This piece closes the underside of a welding positioner's box arm between the base pivot and the opening for the lift cylinder. The arm's two side plates stand 190 mm apart, and their lower edges run straight here, at 11.4° to the arm's centre line. The cylinder's opening starts 455 mm along that line from the pivot, and near the lower edges a rocker swings between the plates within 155 mm of the pivot. Raising the load bends the arm with up to 17 kN m at the opening, which puts the underside in compression. Eighty are needed each year.

A compressed flange has to stay flat, so thickness against free width decides this piece. In 8 mm S355 the 190 mm between the side plates is 24 times the thickness, low enough for the plate to reach its yield before it buckles.

It is a plain rectangle, 260 by 190 mm, laser-cut. The width fits between the side plates, so that the plate can be welded along both long edges. The length covers the arm from 200 to 455 mm, measured along the centre line: 255 / cos 11.4° = 260 mm. It therefore stops at the cylinder's opening, and its other end stays some 65 mm outside the rocker's sweep. The edges here are straight, so it needs no bend.

CAD program (CadQuery, mm):

```python
"""Lower belly. The plate lies flat about its own middle, with its outer face on z = 0.

In belly(), x runs from the pivot along the arm's centre line, and y toward the underside.
"""

import math
import cadquery as cq

ARM = 1480  # from the pivot to the pin at the arm's far end
PLATE = 20  # thickness of the arm's side plates
WEB = 8
ARM_W = 230
ARM_GAP = ARM_W - 2 * PLATE
ARM_R = 62
KNEE_AT, KNEE_DEPTH, KNEE_R = 560, 170, 300
POCKET_FROM = 455
BELLY_FROM = 200
RECESS = 4  # the webs lie this far inside the side plates' edges


def polar(radius, angle, centre=(0, 0)):
    return centre[0] + radius * math.cos(math.radians(angle)), centre[1] + radius * math.sin(math.radians(angle))


def heading(a, b):
    return math.degrees(math.atan2(b[1] - a[1], b[0] - a[0]))


def tangent(a, b):
    """The outer tangent from circle a to circle b, each (x, y, r): its two ends, and the angle of its outward normal."""
    normal = heading(a, b) - math.degrees(math.acos((a[2] - b[2]) / math.dist(a[:2], b[:2])))
    return polar(a[2], normal, a), polar(b[2], normal, b), normal


ARM_ROUNDS = ((0, 0, ARM_R), (ARM, 0, ARM_R), (KNEE_AT, KNEE_DEPTH - KNEE_R, KNEE_R))


def belly(x):
    """Where the outer face of an arm's belly plates lies at x."""
    start, end, normal = tangent(*ARM_ROUNDS[1:]) if x > KNEE_AT else tangent(ARM_ROUNDS[2], ARM_ROUNDS[0])
    return x, start[1] + (x - start[0]) * (end[1] - start[1]) / (end[0] - start[0]) - RECESS / math.sin(math.radians(normal))


w = round(math.dist(belly(BELLY_FROM), belly(POCKET_FROM)))
h = ARM_GAP
t = WEB

result = cq.Workplane("XY").box(w, h, t, centered=(True, True, False))
```
